A vehicle wheel is held by a screw in a round dish in its face, and that dish wants a cover which keeps dust out and comes off in seconds for service. The dish is 80 mm across and 13 deep. A groove 0.6 deep runs round its wall, from 0.5 to 2.1 mm above the floor. The screw's washer is 30 across, and the head rises 8 mm from the floor.

Nothing may stand out past the wheel's face. The cover also takes a coloured bar, 4.5 wide, 2 thick and 32 long with round ends, that shows from afar whether the wheel turns. Only its own weight and the odd knock load it. We'll need 2400 a year, for indoor use from 5 to 40 °C.

At 2400 a year a mould pays, and moulding allows snap fingers in the same piece, so no screws are needed. ABS is tough and springy enough. The cap is a disc 2 mm thick with a skirt that centres it in the dish with 0.15 mm of play and stands on the floor. Its middle is stepped 2 mm down, which keeps the bar below the wheel's face and still clears the screw head by 1 mm.

Six fingers, 10 wide and 1.2 thick, are slit from the skirt. Their barbs reach 0.3 mm into the groove. Snapping in strains a finger by 1.5 × 1.2 × 0.3 / 9.5² = 0.6%, which ABS stands many times.

The slits' sides lean 3°, so that the mould's halves close on each other without rubbing. A notch in the rim, between two fingers, takes a screwdriver. It cuts right through the skirt down to the floor, and alone would leave a hole of 8 by 2.5 mm, through which dust gets into the dish. So a wall runs round the inside of the notch, from the disc down to the floor, and joins the skirt on both sides, with 5 mm of room behind the notch for the screwdriver's tip. The wall is 1.2 thick at the disc and thins to 1.0 at its foot, so that it slips out of the mould. A pocket 0.5 deep locates the bar.

CAD program (CadQuery, mm):

```python
"""Side cap. z = 0 at the wheel's face; the dish's floor lies at z = -13."""

import math

import cadquery as cq

SIDE_CAP_D = 80
SIDE_CAP_DEPTH = 13
CAP_WALL = 2
MARK_WIDTH = 4.5
MARK_POCKET = 0.5
CAP_PLAY, CAP_NOTCH = 0.15, (2.4, 8)  # a screwdriver goes into the notch in the rim
NOTCH_ROOM, NOTCH_WALL, NOTCH_DRAFT = 5, 1.2, 0.5  # room for its tip; the wall that keeps dust out, and the degrees by which its sides lean
FINGERS = 6
FINGER_WIDTH = 10
FINGER_SLIT = 2
FINGER_BARB = 0.3
SIDE_FINGER_T = 1.2
SHUT_OFF = 3  # degrees by which the sides of a cap's slits lean, where the mould's halves close on each other


def round_piece(*corners):
    """A round piece, from the corners (radius, z) of half its section."""
    return cq.Workplane("XZ").polyline(corners).close().revolve(360, (0, 0, 0), (0, 1, 0))


def cap_rings(d):
    """Radii of a cap's rim, of its step and of its flat middle."""
    return [d / 2 - CAP_PLAY - n * d / 32 for n in range(3)]


def drafted_block(length, width, top, depth, draft):
    """A block from z = top down to -depth, of the given size at its top; it narrows downwards by the draft."""
    height = top + depth
    lean = 2 * height * math.tan(math.radians(draft))
    return (
        cq.Workplane("XY", origin=(0, 0, -depth))
        .rect(length - lean, width - lean)
        .workplane(offset=height)
        .rect(length, width)
        .loft(ruled=True)
    )


def finger_fields(d, depth, width, draft, across=7):
    """Blocks of a width across a cap's skirt, one at each finger."""
    block = drafted_block(across, width, -CAP_WALL, depth, draft).val()
    return (
        cq.Workplane("XY")
        .polarArray(d / 2, 180 / FINGERS, 360, FINGERS)
        .eachpoint(lambda loc: block.moved(loc))
    )


d = SIDE_CAP_D
depth = SIDE_CAP_DEPTH
finger_t = SIDE_FINGER_T

edge, step, middle = cap_rings(d)
crest, back = d / 2 + FINGER_BARB, edge - 0.2
fingers = round_piece(
    (edge - 0.1, -CAP_WALL), (edge, 2.15 - depth), (crest, 1.7 - depth), (crest, 1.4 - depth), (back, -depth),
    (edge - finger_t + 0.05, -depth), (edge - finger_t - 0.1, -CAP_WALL),
).intersect(finger_fields(d, depth, FINGER_WIDTH, SHUT_OFF))

# a block that ends within the skirt, less the room for the screwdriver's tip
room, room_width = edge - CAP_NOTCH[0] - NOTCH_ROOM, CAP_NOTCH[1] + 1
wall_start, wall_end = room - NOTCH_WALL, edge - 1.3
room_end = edge + 1
notch_wall = (
    drafted_block(wall_end - wall_start, room_width + 2 * NOTCH_WALL, -CAP_WALL - 0.5, depth, NOTCH_DRAFT)
    .translate((-(wall_start + wall_end) / 2, 0, 0))
    .cut(
        drafted_block(room_end - room, room_width, -CAP_WALL - 0.5, depth, -NOTCH_DRAFT)
        .translate((-(room + room_end) / 2, 0, 0))
    )
)

cap = round_piece(
    (0, -2), (middle - 0.5, -2), (middle, -1), (step - 0.5, -1), (step, 0), (back, 0), (edge, 1.55 - depth), (back, -depth),
    (edge - 1.8, -depth), (edge - 2.2, -CAP_WALL), (middle, -2 - CAP_WALL), (0, -2 - CAP_WALL),
)
cap = (
    cap.edges("%CIRCLE")
    .filter(lambda e: abs(e.Center().z + CAP_WALL) < 1e-3 and abs(e.radius() - (edge - 2.2)) < 1e-3)
    .fillet(CAP_WALL / 2)
)
cap = (
    cap.cut(finger_fields(d, depth, FINGER_WIDTH + 2 * FINGER_SLIT, -SHUT_OFF))
    .union(fingers)
    .union(notch_wall)
)

notch = cq.Workplane("XY").center(-edge, 0).rect(2 * CAP_NOTCH[0], CAP_NOTCH[1]).extrude(-depth)

reach, grow = middle - 2, 0.1
mark = (
    cq.Workplane("XY", origin=(reach / 2 + 0.5, 0, -2))
    .slot2D(reach - 1 + 2 * grow, MARK_WIDTH + 2 * grow)
    .extrude(-MARK_POCKET)
)

result = cap.cut(notch).cut(mark)
```
